- A layer of the toothed cores on a stepper motor's rotor; each core is 6 mm long. Datum: shaft axis.
- Stator: bore 26 mm, teeth 0.68 mm wide, two phases. The rotor must advance 1.8° a step across a gap of 0.06 mm a side.
- Shaft: knurled to 5.1 mm. The cores are pressed on and must not slip; all four together pass on 0.59 N m.
- A ring magnet, 24 mm across, lies between two cores. These two must stand half a tooth pitch apart, one of them turned over, and a press jig has to set this from the sheets themselves.
- Layers must hold together as a core before pressing. The last layer, at the end away from the magnet, is a separate end sheet, pierced to take the pegs so that none stands proud.
- The rim is ground after assembly.
- 2,200,000 a year.

Two phases give four steps a tooth, so 1.8° a step means 360 / 7.2 = 50 teeth. They are 0.68 mm wide to match the stator's, with grooves 0.6 mm deep, on a rim that is ground to 25.88 mm.

The sheet is stamped from 0.5 mm M400-50A in a progressive die, twelve layers to a core: eleven of this sheet and the end sheet. Five half-sheared pegs at 9 mm radius lock each sheet into the next. They are 1.5 mm across and 0.25 mm high, with 0.02 mm of grip. The bore is punched to 5.03 mm, and the knurl cuts into it.

Two 2 mm holes at 7 mm radius take the jig's pins. They lie a quarter pitch, 1.8°, off a groove. When one core is turned over, that error changes sign, so cores with their holes in line have their teeth 3.6° apart, which is half a pitch. One sheet therefore serves both the north and the south cores.

CAD program (build123d, mm):

```python
"""Rotor sheet."""

import math
from build123d import *

SHEET_T = 0.5
BORE_D = 26
TOOTH_W = 0.68
GROOVE_DEPTH = 0.6
GROOVE_FLOOR_W = 0.55
PEG_D = 1.5
PEG_H = 0.25
PEG_GRIP = 0.02
AIR_GAP = 0.06  # a side; at their limits the fits of the end caps in the stator and of the bearings in the caps take 0.03 of it, run-out and shaft bending 0.015
ROTOR_D = BORE_D - 2 * AIR_GAP
ROTOR_TEETH = 50
CORE_OFFSET = 180 / ROTOR_TEETH  # half a pitch between the north and the south cores
CORE_BORE_D = 5.03  # as punched; the shaft's knurl cuts into it
ROTOR_PEGS = 5
ROTOR_PEG_R = 9
INDEX_D = 2  # two holes that take the pins of the pressing jig
INDEX_R = 7
INDEX_ANGLE = 90 + CORE_OFFSET / 2  # a quarter pitch off a groove: with one core turned over, holes in line set the teeth half a pitch apart
ON_FLOOR = (Align.CENTER, Align.CENTER, Align.MIN)


def polar(r, angle):
    return r * math.cos(math.radians(angle)), r * math.sin(math.radians(angle))


ROTOR_PEG_PLACES = [polar(ROTOR_PEG_R, k * 360 / ROTOR_PEGS) for k in range(ROTOR_PEGS)]
INDEX_PLACES = [polar(INDEX_R, INDEX_ANGLE + turn) for turn in (0, 180)]


def tooth_groove(r, pitch, way):
    """The gap between two teeth at radius r, cut outward (way 1) or inward (way -1)."""
    mouth = (math.radians(pitch) * r - TOOTH_W) / 2
    spread = mouth + (mouth - GROOVE_FLOOR_W / 2) / 2
    floor, clear = r + way * GROOVE_DEPTH, r - way * GROOVE_DEPTH / 2
    with BuildSketch() as groove:
        Polygon(*[(clear, -spread), (floor, -GROOVE_FLOOR_W / 2), (floor, GROOVE_FLOOR_W / 2), (clear, spread)][::way], align=None)
    return groove.sketch


def rotor_outline(d=ROTOR_D):
    groove = tooth_groove(ROTOR_D / 2, 360 / ROTOR_TEETH, -1)
    with BuildSketch() as outline:
        Circle(d / 2)
        with PolarLocations(0, ROTOR_TEETH):
            add(groove, mode=Mode.SUBTRACT)
    return outline.sketch


def rotor_face():
    with BuildSketch() as face:
        add(rotor_outline())
        Circle(CORE_BORE_D / 2, mode=Mode.SUBTRACT)
        with Locations(*INDEX_PLACES):
            Circle(INDEX_D / 2, mode=Mode.SUBTRACT)
    return face.sketch


face = rotor_face()
pegs = ROTOR_PEG_PLACES
pierced = False

with BuildPart() as sheet:
    extrude(face, amount=SHEET_T, dir=(0, 0, 1))
    with Locations(*pegs):
        Cylinder((PEG_D - PEG_GRIP) / 2, SHEET_T if pierced else PEG_H, align=ON_FLOOR, mode=Mode.SUBTRACT)
    if not pierced:
        with Locations(*[(x, y, SHEET_T) for x, y in pegs]):
            Cylinder(PEG_D / 2, PEG_H, align=ON_FLOOR)

result = sheet.part
```
